- Holds the striker that catches a robot's swivel when it overruns.
- It hangs under a cast turntable. Datum: the swivel axis, and a centre line from which angles are counted.
- The casting's flat face runs from radius 215 to 284 mm. It has M12 threads at radius 243, ±10°, and two hardened 12 mm dowels at radius 273, ±11°, standing out 12 mm.
- The striker is a 40 mm steel bar at radius 262, −4°, welded in and hanging down.
- In an overrun it is hit sideways with up to 63 kN, about 20 mm below the dog.
- A 10 mm setting pin passes at radius 283, +4°.
- A switch roller sweeps past 27 mm below the casting's face, no nearer the axis than radius 256 mm. From there outward only the striker may hang lower.
- The slider that the striker hits reaches up to 38 mm below the casting's face, and the screws' heads pass over it.
- 200 a year.

Everything here follows from 63 kN arriving sideways. The two dowels take it in shear: 31.5 kN over 113 mm² is 280 MPa, which hardened pins stand. In the plate each presses on 12 × 12 mm, 220 MPa, against the 345 at which S355 yields in this thickness. The M12 screws resist the tilt, because the blow lands below the plate.

The plate is 25 mm thick, which grips the striker over most of its depth and still clears the switch roller by 2 mm. The screws' heads hang 12 mm lower, but reach only radius 252, 4 mm inside the roller. They pass only 1 mm over the slider, and 25 mm plate may be rolled 1.3 mm too thick, so that they strike it. The screws must be changed for low-headed ones (DIN 7984), whose heads are 7 mm high and leave 4.7 mm even then. The striker's hole is 40.2 mm, and the weld is made from above.

In plan it is a segment of ±14°. The inner edge is straight and comes no nearer the axis than 219 mm, so it stays on the flat face. The outer edge reaches radius 293 in the middle, which leaves 5 mm of metal outside the setting hole.

Laser cutting gives the outline and the large hole. The dowel and pin holes are reamed, the dowel holes together with the casting's, so that both dowels bear.

CAD program (CadQuery, mm):

```python
"""Overtravel dog. Its origin is on the swivel axis, level with its underside; z is up, and the face at z = 25 lies against the casting.
x is the centre line, and angles run counterclockwise as seen from above."""

import math
import cadquery as cq

EDGE_BREAK = 0.4  # countersink at the mouth of the setting hole
DOWEL_PLAY = 0.05  # a dowel is pressed into the tight hole of one piece, and slides in the other
SETTING_PIN = 10
CLEAR = {3: 3.4, 4: 4.5, 5: 5.5, 6: 6.6, 8: 9, 10: 11, 12: 13.5, 16: 17.5, 20: 22}


def polar(r, angle):
    return r * math.cos(math.radians(angle)), r * math.sin(math.radians(angle))


def both(v):
    return -v, v


R_SETTING = (283, 8)  # radius of the setting hole, and its angle before DOG_A is taken off
DOG_R, DOG_T, DOG_A, DOG_HALF, DOG_SCREWS, DOG_DOWELS = (226, 293), 25, 4, 14, (243, 10), (273, 11)
STRIKER_R = 262
STRIKER_D = 40
DOG_DOWEL_D = 12  # two hardened dowels carry the stop's force into the casting
DOG_HOLES, DOG_DOWEL_HOLES = ([polar(r, a) for a in both(angle)] for r, angle in (DOG_SCREWS, DOG_DOWELS))

# outline, with the crest about the swivel axis
body = (
    cq.Workplane("XY")
    .moveTo(*polar(DOG_R[1], -DOG_HALF / 2))
    .threePointArc(polar(DOG_R[1], 0), polar(DOG_R[1], DOG_HALF / 2))
    .lineTo(*polar(DOG_R[1] - 12, DOG_HALF))
    .lineTo(*polar(DOG_R[0], DOG_HALF))
    .lineTo(*polar(DOG_R[0], -DOG_HALF))
    .lineTo(*polar(DOG_R[1] - 12, -DOG_HALF))
    .close()
    .extrude(DOG_T)
)

result = (
    body.faces(">Z").workplane(origin=(0, 0, DOG_T))
    # striker
    .pushPoints([polar(STRIKER_R, -DOG_A)])
    .hole(STRIKER_D + 0.2)
    # screw holes
    .pushPoints(DOG_HOLES)
    .hole(CLEAR[12])
    # dowel holes
    .pushPoints(DOG_DOWEL_HOLES)
    .hole(DOG_DOWEL_D + DOWEL_PLAY)
    # setting hole
    .pushPoints([polar(R_SETTING[0], R_SETTING[1] - DOG_A)])
    .cskHole(SETTING_PIN, SETTING_PIN + 2 * EDGE_BREAK, 90)
)
```
